- Grip and wiring housing of a 230 V Type 2 charging plug. Positions run back from the nose's face, and up or down from its axis.
- Nose: 52 mm round, flat 18.5 up, ends 47 back. Its three feet stand on the handle at 48.2, round a gasket. Screws of 2.5 mm at (±17, 11.5 up) and (0, 21.4 down) reach 60 back.
- Cable: 14 mm, sealed by a grommet for an 18 mm hole in a 2.4 mm wall, 79 back, 5 down.
- A saddle 89.5 back clamps the cable to 12 mm, with screws 12.5 to each side, from below.
- A cover closes the grip's underside; its screw is 70 back.
- End cap: seam 149.5 back, 43 down, facing 45° down. Its 42.8 mm bead snaps on.
- A 200 N cable pull has a 129 mm lever about the upper feet; the lower screw has 38.
- An 80 kg person treads on it.
- Rain, −25 to +40 °C. 20,000 a year.

Two half shells would run a seam through the wiring's dry space. So the handle is one piece with a closed chamber in front, and only the cable's channel behind the 2.4 mm bulkhead is open, toward the cover. The cover's screw goes into a blind hole, which adds no leak.

It is moulded in flame-retardant polycarbonate, for knocks. The mould parts on the middle plane; one slide cores the front, another the grip from below.

The worst pull loads the lower nose screw with 200 × 129 / 38 ≈ 680 N. Its boss takes about 9.8 mm of full thread, so the plastic shears at 680 / (π × 2.5 × 9.8) = 8.8 MPa.

Opposite the saddle, two toothed ribs bite the jacket, and gussets lead its pull into the bulkhead.

Against a foot, four webs cross the grip, about 2.4 mm thick at the root, with 16 mm slots for the cable. Their roots are rounded to 1.2 mm. Strength under a tread is still to be tested.

CAD program (CadQuery, mm):

```python
"""Handle."""

import math
import cadquery as cq

DRAFT = 0.6
CORE_DRAFT = 0.55
FAR = 400
CABLE_D = 14
SCREW_PILOT = 2
NOSE_R, NOSE_FLAT, NOSE_CORNER, NOSE_TAPER = 25.35, 18.5, 12, 0.75  # the flat has no taper, and is 0.1 under the standard's 18.6
NOSE_LENGTH = 47
WELLS = [(17, 11.5), (-17, 11.5), (0, -21.4)]
GASKET_GAP = 1.2
NOSE_BOSS = 5.5
NOSE_PILOT = 14
HANDLE = [(0, -43, 0, 28.2, 21.3, 14.5), (0, -75, 0, 27.6, 20.8, 15), (-0.5, -82, 4, 26.7, 19, 16.5), (-3, -93, 13, 24.6, 17.4, 16.5),
          (-8.5, -106, 27, 22.3, 17.7, 17), (-19, -122.5, 42, 20.8, 19.6, 18.5), (-30.5, -138, 45, 21.3, 20.7, 19.5), (-43, -149.5, 45, 23.5, 23.3, 21.5)]
CROWN = 0.25
GRIP = cq.Location((0, *HANDLE[-1][:2]), (1, 0, 0), -HANDLE[-1][2])  # on the end cap's seam, z forward along the grip
FRONT_ROOM = [(0.3, -48.2, 0, 24.2, 16.6, 10), (0.3, -75, 0, 23.9, 16.3, 9.7), (0.2, -79, 0, 23.3, 15.9, 10)]
CHANNEL = [(-80, -0.5, 23, 16.4, 2.7), (-93, -3, 20.5, 12.2, 2.5), (-106, -8.5, 18.2, 7.4, 2.3), (-121, -18, 16.4, 0.6, 2.1), (-135, -29.5, 16.7, -7.2, 2),
           (-149, -43, 18.5, -16.4, 2), (-160, -54, 18.7, -27, 2), (-171, -65, 18.7, -38, 2)]
WEBS = [(-102, -6.5, 17), (-112, -10, 19), (-122, -16, 22), (-132, -25.5, 25)]
WEB_SLOT = 16
HANDLE_WEB = 2.4
HANDLE_ROOT = 1.2
BULKHEAD_T = 2.4
CABLE_Y = -5
SEAL_BORE = 18
BOSS_D = 5.8
KEEL_W = 10.6
KEEL_TOP = -16.4
TONGUE = 1.8
TONGUE_END = 16
TONGUE_PLAY = 0.2
RIM_DRAFT = 6
SADDLE_AT = -89.5
SADDLE_SCREW = 12.5
SADDLE_GRIP = 12
TOOTH_AT, TOOTH_T, TOOTH_LAND, TOOTH_H = 2.6, 2.4, 0.8, 1
RECESS = 0.8
RECESS_RIM = 4.5
RECESS_END = 7.5
COVER_T = 1.8
COVER_FRONT, COVER_EDGE, COVER_KNEE, COVER_REAR = -51, -4.5, -101.5, -1.5
COVER_SCREW = (0, -24.6, -70)
BARB_R = 22.1
BARB_LOW = 20.5
BARB_LENGTH = 4
BEAD = 0.7
BEAD_W = 1.2


def slope(length, angle=DRAFT):
    return length * math.tan(math.radians(angle))


def place(location, body):
    return body.newObject([shape.moved(location) for shape in body.vals()])


def corner_centre(radius, flat, corner):
    return cq.Vector(math.sqrt((radius - corner) ** 2 - (flat - corner) ** 2), flat - corner, 0)


def dee(radius, flat, corner):
    """The Type 2 outline: a circle with a flat on top and rounded corners."""
    centre = corner_centre(radius, flat, corner)
    a, b = cq.Vector(centre.x, flat, 0), centre.normalized() * radius
    mid = centre + ((a + b) * 0.5 - centre).normalized() * corner
    return (
        cq.Workplane()
        .moveTo(a.x, a.y)
        .lineTo(-a.x, a.y)
        .threePointArc((-mid.x, mid.y), (-b.x, b.y))
        .threePointArc((0, -radius), (b.x, b.y))
        .threePointArc((mid.x, mid.y), (a.x, a.y))
        .close()
        .val()
    )


def nose_outline(depth, grow=0):
    taper = slope(depth, NOSE_TAPER)
    return dee(NOSE_R + taper + grow, NOSE_FLAT + grow, NOSE_CORNER + taper + grow).moved(cq.Location((0, 0, -depth)))


def section(y, z, lean, radius, flat, corner, inset=0):
    """That outline as one smooth curve for lofting. Its flat is crowned, for draft to both sides."""
    radius, flat, corner = radius - inset, flat - inset, corner - inset
    centre, points = corner_centre(radius, flat, corner), []
    for angle in map(math.radians, range(145, 505, 10)):
        across, up = abs(math.cos(angle)), math.sin(angle)
        if up * centre.x <= across * centre.y:  # on the circle
            reach = radius
        elif up * centre.x >= across * flat:  # on the flat
            reach = flat / up
        else:  # on a corner
            along = across * centre.x + up * centre.y
            reach = along + math.sqrt(along ** 2 - centre.x ** 2 - centre.y ** 2 + corner ** 2)
        points.append(cq.Vector(reach * math.cos(angle), reach * up + CROWN * max(up, 0) ** 6, 0))
    curve = cq.Edge.makeSpline(points, periodic=True, parameters=list(range(37)))
    return cq.Wire.assembleEdges([curve]).moved(cq.Location((0, y, z), (1, 0, 0), -lean))


def peg(places, d, root, tip, angle=DRAFT):
    """Drafted round bosses, or the pins that form holes: d across at z = root, narrowing to z = tip."""
    length = abs(tip - root)
    cone = cq.Solid.makeCone(d / 2, d / 2 - slope(length, angle), length, cq.Vector(0, 0, root), cq.Vector(0, 0, tip - root))
    return cq.Workplane().newObject([cone.moved(cq.Location((x, y, 0))) for x, y in places])


def turned(profile):
    """A body of revolution about z from (radius, z) corners."""
    return cq.Workplane("XZ").polyline(profile).close().revolve(360, (0, 0, 0), (0, 1, 0))


def widening_slot(centre, spacing, width, angle, depth, draft):
    """A slot that runs down from its centre and widens by the draft."""
    wide = width + 2 * slope(depth, draft)
    return (
        cq.Workplane(origin=centre)
        .slot2D(spacing + width, width, angle)
        .workplane(offset=-depth)
        .slot2D(spacing + wide, wide, angle)
        .loft(ruled=True)
    )


def screw_pads(z, width, depth):
    """Round about each of the nose's screws, and running outward from it."""
    pads = []
    for (x, y), angle in zip(WELLS, (45, 135, 270)):
        centre = (x + 3 * math.cos(math.radians(angle)), y + 3 * math.sin(math.radians(angle)), z)
        pads.append(widening_slot(centre, 6, width, angle, depth, CORE_DRAFT).val())
    return cq.Workplane().newObject(pads)


def hull(inset=0):
    """The handle's outer body: a straight collar, a crease, and the bend into the grip."""
    rings = [section(*row, inset) for row in HANDLE]
    collar = cq.Workplane(obj=cq.Solid.makeLoft(rings[:2], True))
    return collar.union(cq.Workplane(obj=cq.Solid.makeLoft(rings[1:])))


def box(low, high):
    return cq.Workplane(origin=(0, 0, low)).box(2 * FAR, 2 * FAR, high - low, centered=(True, True, False))


def underside(up, front, rear):
    """All that lies under the cover's edge raised by up, from z = front to a station on the grip."""
    grip = [(GRIP * cq.Location((0, y, rear))).toTuple()[0] for y in (COVER_REAR + up, -45)]
    corners = [(COVER_EDGE + up, front), (COVER_EDGE + up, COVER_KNEE - slope(up, HANDLE[-1][2] / 2)),
               *((y, z) for _, y, z in grip), (-80, front)]
    body = cq.Workplane("YZ", origin=(-40, 0, 0)).polyline(corners).close().extrude(80)
    for (y, z), radius in zip(corners, (3 + up, 12 + up, 3 * (rear > 0))):
        if radius > 1:
            body = body.edges(cq.selectors.NearestToPointSelector((0, y, z))).fillet(radius)
    return body


def behind_cone(z, radius, angle=RIM_DRAFT):
    """All that lies behind a shallow cone through (radius, z): it gives a rim its draft to both sides."""
    return turned([(0, z - slope(radius, angle)), (80, z + slope(80 - radius, angle)), (80, -FAR), (0, -FAR)])


def housing():
    """Handle and grip cover as one solid body."""
    groove = BARB_R - BEAD - 0.05
    recess = (
        underside(RECESS_RIM, COVER_FRONT + 1.5, RECESS_END)
        .intersect(behind_cone(COVER_FRONT + 1.5, HANDLE[0][3]))
        .cut(place(GRIP, behind_cone(RECESS_END, HANDLE[-1][3], -RIM_DRAFT)))
        .cut(hull(RECESS))
    )
    # The barb that the end cap snaps over fades out at top and bottom, so that cap and shells flex and nothing has to stretch
    barb = turned([(0, 0.5), (groove, 0.5), (groove, -BEAD_W), (BARB_R, -BEAD_W - BEAD - 0.05), (BARB_R, -BEAD_W - BEAD - 0.3), (groove - 0.1, 0.35 - BARB_LENGTH),
                   (groove - 4, -BARB_LENGTH), (0, -BARB_LENGTH)])
    barb = barb.intersect(cq.Workplane().ellipse(BARB_R + 0.3, BARB_LOW).extrude(BARB_LENGTH + 1, both=True))
    return (
        hull()
        .faces(">Z").edges().fillet(0.7)
        .cut(recess)
        .cut(place(GRIP, behind_cone(0.02, BARB_LOW)))
        .union(place(GRIP, barb))
    )


def liner(end, play=0):
    """The room within the cover's inner face, as far as a station on the grip."""
    return hull(RECESS + COVER_T + play).intersect(place(GRIP, box(end, FAR)))


BULKHEAD = cq.Location((0, CABLE_Y, FRONT_ROOM[-1][1]))  # on its front face
BEHIND = place(BULKHEAD * cq.Location((0, 0, -BULKHEAD_T), (1, 0, 0), -DRAFT), box(-FAR, 0))
SADDLE = cq.Location((0, CABLE_Y, SADDLE_AT), (1, 0, 0), 90)  # z points out of the underside
COVER_SEAT = cq.Location(COVER_SCREW, (1, 0, 0), 90)


def handle_skin():
    # The cover's edge runs on across the rear band, which lets the grip be cored from below
    cover = underside(0, COVER_FRONT, -10).intersect(behind_cone(COVER_FRONT, HANDLE[0][3])).cut(liner(TONGUE_END, TONGUE_PLAY))
    return housing().cut(cover).cut(underside(-TONGUE, COVER_FRONT, -10).intersect(BEHIND))


def front_room():
    ledge = NOSE_LENGTH + GASKET_GAP
    room = cq.Workplane(obj=cq.Solid.makeLoft([section(*row) for row in FRONT_ROOM], True))
    # Screw bosses, tied to the wall; the lower one widens to a keel that takes the cover's screw
    room = room.cut(screw_pads(-ledge, NOSE_BOSS, 40))
    keel_z = COVER_SCREW[2] + 6
    room = room.cut(widening_slot((0, -25, keel_z), 2 * (KEEL_TOP - NOSE_BOSS / 2 + 25), NOSE_BOSS + 0.35, 90, 20, DRAFT))
    grow = slope(20)
    top = cq.Sketch().rect(KEEL_W, 5).vertices().fillet(1.5)
    bottom = cq.Sketch().rect(KEEL_W + 2 * grow, 5 + 2 * grow).vertices().fillet(1.5 + grow)
    room = room.cut(
        cq.Workplane(origin=(0, COVER_SCREW[1], keel_z))
        .placeSketch(top, bottom.moved(cq.Location((0, 0, -20))))
        .loft()
    )
    nose = cq.Solid.makeLoft([nose_outline(ledge, 0.2), nose_outline(-HANDLE[0][1], 0.33)])
    return (
        room.union(cq.Workplane(obj=nose))
        .union(peg(WELLS, SCREW_PILOT + 0.1, -ledge, -ledge - NOSE_PILOT))
        .union(place(BULKHEAD, peg([(0, 0)], SEAL_BORE, 0, -BULKHEAD_T - 1)).cut(BEHIND))
    )


def arch(z, mid, half, top, fullness):
    bend = lambda v: math.copysign(abs(v) ** (2 / fullness), v)
    points = [(half * bend(math.cos(t)), mid + (top - mid) * bend(math.sin(t))) for t in (math.pi * k / 10 for k in range(1, 10))]
    foot = half + slope(mid + 90, 1)
    return (
        cq.Workplane(origin=(0, 0, z))
        .spline([(half, mid), *points, (-half, mid)], tangents=[(-slope(1, 1), 1), (-slope(1, 1), -1)], scale=False)
        .lineTo(-foot, -90)
        .lineTo(foot, -90)
        .close()
        .val()
    )


def webs():
    """Each is HANDLE_WEB thick 20 from the cable's middle, and thins down from there."""
    plates = []
    for z, y, length in WEBS:
        side = [(h, k * (HANDLE_WEB / 2 - slope(20 - h, CORE_DRAFT))) for h, k in ((35, 1), (-15, 1), (-15, -1), (35, -1))]
        end = (length - WEB_SLOT) / 2
        flare = WEB_SLOT / 2 + slope(40, 2)
        slot = (
            cq.Workplane(origin=(0, y, z - 5))
            .moveTo(-WEB_SLOT / 2, end)
            .threePointArc((0, length / 2), (WEB_SLOT / 2, end))
            .lineTo(flare, -40)
            .lineTo(-flare, -40)
            .close()
            .extrude(10)
        )
        plate = cq.Workplane("YZ", origin=(-30, y, z)).polyline(side).close().extrude(60).cut(slot)
        plates.extend(plate.solids().vals())
    return cq.Workplane(obj=cq.Compound.makeCompound(plates))


def web_roots(room):
    """The edges along which the webs' flanks meet the curved wall of a room."""
    return (
        room.faces("%PLANE")
        .filter(lambda face: abs(face.normalAt().z) > 0.99 and any(abs(face.Center().z - z) < HANDLE_WEB for z, _, _ in WEBS))
        .edges("%BSPLINE")
    )


def channel():
    bosses, seat = [(SADDLE_SCREW, 0), (-SADDLE_SCREW, 0)], CABLE_D / 2
    teeth = [(seat + TOOTH_H * (abs(v) > TOOTH_LAND), side * TOOTH_AT + v) for side in (-1, 1) for v in (-TOOTH_T / 2 - 0.2, -TOOTH_LAND / 2, TOOTH_LAND / 2, TOOTH_T / 2 + 0.2)]
    ribs = (
        cq.Sketch()
        .push([(0, TOOTH_AT), (0, -TOOTH_AT)])
        .rect(2 * SADDLE_SCREW, TOOTH_T)
        .reset()
        .push([(x, 5) for x, _ in bosses])  # gussets lead the cable's pull into the bulkhead
        .rect(2.2, 10)
        .reset()
        .clean()
    )
    cradle = (
        cq.Workplane(origin=(0, 0, -25))
        .placeSketch(ribs)
        .extrude(25, taper=DRAFT)
        .union(peg(bosses, BOSS_D + 0.2, -25, 0))
    )
    # The two ribs end in teeth, onto which the saddle presses the jacket
    jacket = turned([(0, teeth[0][1]), *teeth, (0, teeth[-1][1])])
    cradle = cradle.cut(place(cq.Location((0, 0, seat - SADDLE_GRIP / 2), (1, 0, 0), 90), jacket))
    cradle = cradle.cut(peg(bosses, SCREW_PILOT + 0.1, 0, -12))
    room = (
        cq.Workplane(obj=cq.Solid.makeLoft([arch(*row) for row in CHANNEL]))
        .intersect(BEHIND)
        .cut(place(SADDLE, cradle))
        .cut(webs().cut(underside(-TONGUE, COVER_FRONT, -10)))
    )
    return web_roots(room).fillet(HANDLE_ROOT)


def cover_screw_seat():
    radius = 3.8 + 0.15
    boss = turned([(0, -1.2), (radius, -1.2), (radius + slope(31.2, 1), 30), (0, 30)])
    return place(COVER_SEAT, boss.union(peg([(0, 0)], SCREW_PILOT + 0.05, -1.2, -7.1)))


handle = handle_skin()
for room in (front_room(), channel(), cover_screw_seat()):
    handle = handle.cut(room)

result = handle
```
